A ring-shaped sonar sits in the flooded nose of an underwater vehicle. This part holds it on its seat and carries the trim weights.

Distances run forward from the sonar's front face, on its axis.
- Sonar: 200 mm outside, 110 mm bore, 65 mm long, 4 kg.
- It hangs on a fixed spigot of 109.7 mm, which ends 15 mm inside the sonar's front face. The spigot has three M6 threads, 14.5 mm deep, on a 45 mm radius: one at the bottom, two 30° above the horizontal.
- A rubber pad, 110 × 138 × 3 mm, lies on the sonar's face and must be squeezed by 20%, whatever the fitter's torque.
- Trim plates, up to 38 mm thick and 2.4 kg in all, hang in front on two M8 studs, 26 mm to each side and 34 mm below the axis. A 12 mm hole in each plate clears the head of the lowest M6 screw.
- Nothing above the trim plates may reach beyond 24 mm.
- Sea water; 12 a year. Screws, studs and trim plates are stainless steel. The fixed spigot belongs to an aluminium frame with zinc anodes, and its end is bare metal.

The pad's squeeze should come from a length, not from a torque. So the clamp has its own spigot, 17.4 mm long, that bottoms on the fixed one. That leaves 2.4 mm for the 3 mm pad: 20%.

The piece is turned from hollow aluminium 6061-T6 bar. Its flange is 140 mm across and 15 mm thick, so it overlaps the sonar's face by 15 mm all round and covers the pad. The spigot is 109.7 mm, to centre in the sonar's bore, and chamfered 1.5 mm to find its way in. A 50 mm bore takes out weight.

Three 6.6 mm holes pass the M6 screws. Their heads stand on the front face and end 23.4 mm ahead of the sonar. The M8 studs need depth, and the ring is solid behind the flange, so each thread is 16 mm deep. The piece is anodised, but the end of its spigot is masked: bare metal there joins it to the frame, so that the zinc anodes protect it beside the stainless steel.

The part in build123d (millimetres):

```python
"""Payload clamp. z runs aft from its front face, which lies 17.4 mm ahead of the sonar's front face; y points up."""

import math
from collections import namedtuple
from functools import cache
from build123d import *

PAYLOAD_SIZE, PAYLOAD_BOLT_R, CLAMP_T = (200, 110, 65), 45, 15  # seat for a ring transducer 200 x 65
PAYLOAD_SPIGOT = 50
PAD_GAP = 2.4
TRIM_BOLTS = ((-26, -34), (26, -34))
TRIM_STUD = (65, 14)
PORT_THREAD = (11.11, 1.27)  # 7/16-20 UNF
PITCH = {2: 0.4, 3: 0.5, 4: 0.7, 5: 0.8, 6: 1, 8: 1.25, 10: 1.5, 12: 1.75, PORT_THREAD[0]: PORT_THREAD[1]}
Z = Vector(0, 0, 1)
Bore = namedtuple("Bore", "at along d depth kind sink seat lead point", defaults=("drill", 0, None, 0, False))


def polar(radius, angle):
    return radius * math.cos(math.radians(angle)), radius * math.sin(math.radians(angle))


def tap_drill(hole):
    """Size and depth of the drill that goes before the tap."""
    return round((hole.d - PITCH[hole.d]) * 20) / 20, hole.depth + 1.6 * PITCH[hole.d]


def drill(holes):
    """Cuts the holes into the piece that is being built."""
    for hole in holes:
        r, mouth = hole.d / 2, max(hole.d, hole.sink, hole.seat[0] if hole.seat else 0) / 2
        side = [(mouth, -hole.lead)]
        if hole.seat:
            side += [(mouth, hole.seat[1]), (r, hole.seat[1])]
        elif hole.sink:
            side += [(mouth, 0)] * bool(hole.lead) + [(r, mouth - r)]
        side.append((r, hole.depth))
        if hole.kind == "tap":
            core, depth = tap_drill(hole)
            side += [(core / 2, hole.depth), (core / 2, depth)]
        elif hole.kind == "blind ream":
            side += [(r - 0.1, hole.depth), (r - 0.1, hole.depth + 0.8)]
        place = Plane(origin=Vector(hole.at), z_dir=Vector(hole.along))
        outline = Wire.make_polygon([place.from_local_coords((a, 0, b)) for a, b in [(0, -hole.lead), *side, (0, side[-1][1] + 0.6 * side[-1][0] * hole.point)]])
        revolve(Face(outline), Axis(place.origin, place.z_dir), mode=Mode.SUBTRACT)


Turned = namedtuple("Turned", "outer inner grooves", defaults=(None, ()))


def lathe_lines(turned):
    """The outer and the inner line of a turned piece as (radius, z), with their chamfers."""
    low, high = (0, turned.outer[0][1]), (0, turned.outer[-1][1])
    inner = [*[low] * (turned.inner[0][0] == 0), *turned.inner, *[high] * (turned.inner[-1][0] == 0)] if turned.inner else [low, high]
    ring = [(*p, 0)[:3] for p in [*turned.outer, *inner[::-1]]]
    lines = [], []
    for k, (d, z, edge) in enumerate(ring):
        along, across = edge if isinstance(edge, tuple) else (edge, edge)
        for other in (ring[k - 1], ring[(k + 1) % len(ring)]) if edge else (None,):
            dr, dz = ((other[0] - d) / 2, other[1] - z) if edge else (0, 0)
            share = along / abs(dz) if dz else across / abs(dr) if dr else 0
            lines[k >= len(turned.outer)].append((d / 2 + dr * share, z + dz * share))
    return lines[0], lines[1][::-1]


def turn(turned):
    """Revolves the profile about z, into the piece that is being built."""
    outer, inner = lathe_lines(turned)
    with BuildSketch(Plane.XZ) as profile:
        with BuildLine():
            Polyline(*outer, *inner[::-1], close=True)
        make_face()
        for d, start, end in turned.grooves:
            with Locations((d / 2, start)):
                Rectangle(10, end - start, align=Align.MIN, mode=Mode.SUBTRACT)
    revolve(profile.sketch, Axis.Z)


PAYLOAD_BOLTS = [polar(PAYLOAD_BOLT_R, angle) for angle in (30, 150, 270)]
CLAMP_LENGTH = CLAMP_T + PAD_GAP + PAYLOAD_SIZE[2] - PAYLOAD_SPIGOT
PAYLOAD_CLAMP = Turned([(140, 0, 2), (140, CLAMP_T, 0.5), (PAYLOAD_SIZE[1] - 0.3, CLAMP_T), (PAYLOAD_SIZE[1] - 0.3, CLAMP_LENGTH, 1.5)], [(50, 0, 1), (50, CLAMP_LENGTH, 1)])
PAYLOAD_CLAMP_HOLES = [*[Bore((*at, 0), Z, 6.6, CLAMP_LENGTH) for at in PAYLOAD_BOLTS], *[Bore((*at, 0), Z, 8, TRIM_STUD[1] + 2, "tap") for at in TRIM_BOLTS]]


@cache
def make_payload_clamp():
    with BuildPart() as clamp:
        turn(PAYLOAD_CLAMP)
        drill(PAYLOAD_CLAMP_HOLES)
    return clamp.part


result = make_payload_clamp()
```
